In a titrator's base, a 42 x 110 mm circuit board reads electrode voltages to a tenth of a millivolt, and its amplifier needs a screen against the motors and converters nearby. The screen meets two solderable ground strips that run along the board, 37.5 mm apart between centres and 44 mm long, centred 12 mm from the board's middle toward the electrode sockets; the components need 7.5 mm of clear height, and tracks pass in at both ends, from connectors that stand beyond them. The air inside is dry and near room temperature, the screen carries no load, and 2,000 are needed a year.

The screen has to conduct, take solder and leave its two ends open. Mild steel does this once it is tinned, and unlike aluminium or copper it also draws in the slow magnetic fields of motors.

A tunnel with a roof and two legs needs only two bends and has no corner seams to close. It is cut by laser from 0.5 mm DC01, folded, then tinned all over, cut edges included.

The outside is 38 mm wide, which puts the middle of each 0.5 mm leg on its ground strip and leaves 2 mm of board beside it. At 9 mm high it gives 8.5 mm of room under the roof. The legs run the full 44 mm, so solder can join them anywhere along the strips. The inner bend radius equals the sheet's thickness, which soft steel takes without cracking.

The part in OpenSCAD (millimetres):

```openscad
// Shield. A tinned tunnel over the electrode amplifier, drawn lying on its roof.

$fn = 96;

SHIELD_W = 38;
SHIELD_L = 44;
SHIELD_H = 9;
SHIELD_T = 0.5;

eps = 0.01;
x = SHIELD_W / 2 - 2 * SHIELD_T;

// A floor and two walls with a quarter round between them, filled up to the height top.
module outline(radius, top) {
    hull() {
        for (s = [-1, 1])
            translate([s * x, 2 * SHIELD_T])
                circle(radius);
        translate([-x - radius, 2 * SHIELD_T])
            square([2 * (x + radius), top - 2 * SHIELD_T]);
    }
}

rotate([90, 0, 0])
    linear_extrude(SHIELD_L, center = true)
        difference() {
            outline(2 * SHIELD_T, SHIELD_H);
            outline(SHIELD_T, SHIELD_H + eps);
        }
```
